At each end of a rodless cylinder a block must hold the shock absorber and the stop screw that end the carriage's travel, and 200 are needed a year. From the bore's axis, the barrel's underside lies 20 mm down and has a groove 4 mm deep, with a 45 degree front flank from 20 to 16 mm forward and a rear wall at 13.6 mm; the guide rail's face is 31 mm forward, the end cap closes the barrel's end up to 18 mm forward, and the carriage stops 36 mm short of that cap. The M12 x 1 absorber sits 24.5 mm forward and 29 mm down and brakes with 340 N on average, the M4 stop screw sits 39 mm forward at axis height and holds up to 390 N, and a separate jaw above, gripping a like groove in the barrel's top, is pulled down by an M4 screw 36.5 mm forward, onto a face 15.5 mm above the axis.

The block has to reach from the rail's front to the groove below, so I make it a hook: a web 12 mm thick on the rail and a foot 16 mm high under the barrel. It is one constant section, milled from 6061-T6.

The foot ends in a tooth with a 45 degree flank. As the jaw's screw squeezes both teeth inwards, the flanks pull the web tight against the rail. The tooth stops 0.5 mm short of the groove's floor, so that only the flank bears.

Friction alone need not hold the braking force, because the tooth butts on the end cap. About 12.7 mm² touches there, so the stop screw's 390 N gives 31 MPa even if this tooth takes it all.

A length of 18 mm gives the absorber 18 turns of thread and leaves 18 mm to the carriage. The M12 hole keeps 2 mm of wall above and below. Inner corners have a 2.5 mm radius.

The model, in CadQuery:

```python
"""Stop block."""

import cadquery as cq

PITCH, CORE = 0.7, 3.3  # M4
POINT = 0.3  # height of a drill's point, in diameters

BARREL_H = 40
RAIL_SEAT = -21
CLAMP_GROOVE_Y, CLAMP_GROOVE_DEPTH = (-20, -13.6), 4  # the stops' jaws bear on its front flank of 45 degrees
RAIL_H = 10
RAIL_FRONT = RAIL_SEAT - RAIL_H
CHIN_Z = (-37, -20.6)
ABSORBER_Y = -24.5
ABSORBER_Z = -29
STOP_Y = -39
STOP_L, STOP_FRONT, STOP_REAR, STOP_TOP, STOP_BEVEL, STOP_CORNER = 18, -43, CLAMP_GROOVE_Y[1] - 0.4, 15.5, 6, 2.5
TOOTH_ROOT, TOOTH_TIP = BARREL_H / 2 + 1, BARREL_H / 2 - CLAMP_GROOVE_DEPTH + 0.5
TOOTH = [(STOP_REAR, TOOTH_TIP), *[(CLAMP_GROOVE_Y[0] + BARREL_H / 2 - z, z) for z in (TOOTH_TIP, TOOTH_ROOT)]]
CLAMP_SCREW_Y = -36.5
CLAMP_SCREW_D, CLAMP_SCREW_DEPTH = 4, 8

hook = [*[(y, -z) for y, z in TOOTH], (RAIL_FRONT, -TOOTH_ROOT)]
part = (
    cq.Workplane("YZ")
    .polyline([
        *hook,
        (RAIL_FRONT, STOP_TOP),
        (STOP_FRONT, STOP_TOP),
        (STOP_FRONT, CHIN_Z[0] + STOP_BEVEL),
        (STOP_FRONT + STOP_BEVEL, CHIN_Z[0]),
        (STOP_REAR, CHIN_Z[0]),
    ])
    .close()
    .extrude(STOP_L / 2, both=True)
    .edges("|X")
    .edges(cq.selectors.BoxSelector((-STOP_L, RAIL_FRONT - 1, -TOOTH_ROOT - 1), (STOP_L, RAIL_SEAT + 1, -TOOTH_ROOT + 1)))
    .fillet(STOP_CORNER)
)

side = cq.Workplane("YZ", origin=(STOP_L / 2, 0, 0))
# M12 x 1 for the shock absorber
part = part.copyWorkplane(side).pushPoints([(ABSORBER_Y, ABSORBER_Z)]).hole(12)
# stop screw
part = part.copyWorkplane(side).pushPoints([(STOP_Y, 0)]).hole(4)

# clamp screw
deep = CLAMP_SCREW_DEPTH + 2 * PITCH
clamp_screw = (
    cq.Workplane("XZ", origin=(0, CLAMP_SCREW_Y, STOP_TOP))
    .polyline([
        (0, 0),
        (CLAMP_SCREW_D / 2, 0),
        (CLAMP_SCREW_D / 2, -CLAMP_SCREW_DEPTH),
        (CORE / 2, -CLAMP_SCREW_DEPTH),
        (CORE / 2, -deep),
        (0, -deep - POINT * CORE),
    ])
    .close()
    .revolve(360, (0, 0, 0), (0, 1, 0))
)

result = part.cut(clamp_screw)
```
